A robot's tool head tilts in a fork. This part is the head's pivot on one side, and a motor's plug passes through it. It is put in from outside, through the fork's cheek, once the head is in place. Heights count outward from the head's seat.

- Seat: a recess 80 mm across and 4 mm deep, with six M8 threads on a 62 mm circle.
- Shaft seal in the cheek, for an 85 mm shaft, from 12 to 24 mm.
- Ball bearing, bore 90 mm, from 26 to 44 mm. A 1 mm shim on its outer side sets the preload, and this part must press on it.
- Plug 28 mm across, with a 28 x 42 x 7 mm seal round it.
- Load at the bearing: 5 kN radial, 3 kN axial. Tilt ±130°.
- One per robot, 1,500 a year.

The part grows outward in steps, because it has to enter through the seal and still carry the bearing: 80 mm at the nose, 85 under the seal, 90 under the bearing. A long cone between the first two opens the seal's lip without cutting it. The seal's track is smaller than the bearing's bore, so the bearing slides over it without scratching it.

A 100 mm flange at 45 mm presses on the shim, and six 9 mm holes run right through for the screws. The 42 mm bore takes the plug's seal and leaves 5.5 mm of wall to the screw holes.

Strength isn't the issue. At the seat 5 kN × 35 mm makes 175 Nm, and the 80 mm ring round a 42 mm bore sees about 4 MPa before the screw holes. Plain C45 steel will do, unhardened; how the slow seal wears its soft track is to be tested. It is turned from both ends and drilled, and the register, seal track and bearing seat are ground.

The bearing seat ends in an undercut from 43 to 45 mm, 0.3 mm deep. In a plain corner a grinding wheel leaves a radius of some 0.3 mm, but the shim's 90.2 mm bore has only 0.09 mm of room round the seat, so the shim would not lie flat and the preload would be off. Over the undercut the shim can sink some 0.4 mm off centre, and would then ride on the undercut's own corner. So this corner lies 0.3 mm deep in the flange's face too, with a slope that runs out at 92 mm across, and its radius is 0.2 mm at most. The bearing keeps 17 of its 18 mm of seat.

The model, in FreeCAD:

```python
"""Cable trunnion."""

import math

import FreeCAD as App
import Part
from FreeCAD import Vector

BEARING_FIT, LIGHT_FIT = 0.03, 0.012  # interference of a large bearing's rings, and of a small one's
CLEARANCE = {3: 3.4, 4: 4.5, 6: 6.6, 8: 9, 10: 11, 12: 13.5, 16: 17.5}


def polar(radius, angle):
    return radius * math.cos(math.radians(angle)), radius * math.sin(math.radians(angle))


def circle_of(count, pcd, start=0):
    return [polar(pcd / 2, start + 360 * k / count) for k in range(count)]


TILT_BEARING_BORE, TILT_BEARING_WIDTH, TILT_BEARING_Y = 90, 18, 118  # 71918
TILT_SEAL_BORE, TILT_REGISTER = 85, 80
TILT_SHIM_WIDTH = 1  # DIN 988; its thickness is picked to preload the two bearings
TILT_SEAT = 92
TRUNNION_BORE = 42
TRUNNION_SCREW_D, TRUNNION_SCREWS = 8, circle_of(6, 62, 30)


def half_section(points):
    """The face of a turned piece from (radius, z) corners; a third number chamfers that corner."""
    spots, line = [Vector(p[0], 0, p[1]) for p in points], []
    for p, before, spot, after in zip(points, spots[-1:] + spots[:-1], spots, spots[1:] + spots[:1]):
        line += [spot + (other - spot).normalize() * p[2] for other in (before, after)] if len(p) > 2 else [spot]
    return Part.Face(Part.makePolygon(line + line[:1]))


HUB_R, HUB_L = (TILT_BEARING_BORE + BEARING_FIT) / 2, TILT_BEARING_Y + TILT_BEARING_WIDTH - TILT_SEAT
NOSE_R, TRACK_R, TRACK_END = (TILT_REGISTER + LIGHT_FIT) / 2, TILT_SEAL_BORE / 2, TILT_BEARING_Y - 1 - TILT_SEAT
HUB_NOSE = [(NOSE_R, 0, 0.8), (NOSE_R, 4.5), (TRACK_R, 11), (TRACK_R, TRACK_END), (HUB_R, TRACK_END, 0.8)]  # a long cone opens the seal's lip, and the track passes the bearing untouched
UNDERCUT = 0.3  # into the bearing seat and into the flange's face, with a corner radius of 0.2 at most, so that the shim lies flat
CABLE_TRUNNION = [
    (TRUNNION_BORE / 2, 0, 1),
    *HUB_NOSE,
    (HUB_R, HUB_L - 1),
    (HUB_R - UNDERCUT, HUB_L),
    (HUB_R - UNDERCUT, HUB_L + TILT_SHIM_WIDTH + UNDERCUT),
    (HUB_R + 1, HUB_L + TILT_SHIM_WIDTH),
    (HUB_R + 5, HUB_L + TILT_SHIM_WIDTH),
    (HUB_R + 5, HUB_L + 8, 1),
    (TRUNNION_BORE / 2, HUB_L + 8, 3),
]

piece = half_section(CABLE_TRUNNION).revolve(Vector(0, 0, 0), Vector(0, 0, 1), 360)
holes = [Part.makeCylinder(CLEARANCE[TRUNNION_SCREW_D] / 2, HUB_L + 10, Vector(x, y, -1)) for x, y in TRUNNION_SCREWS]

result = piece.cut(holes)
Part.show(result)
```
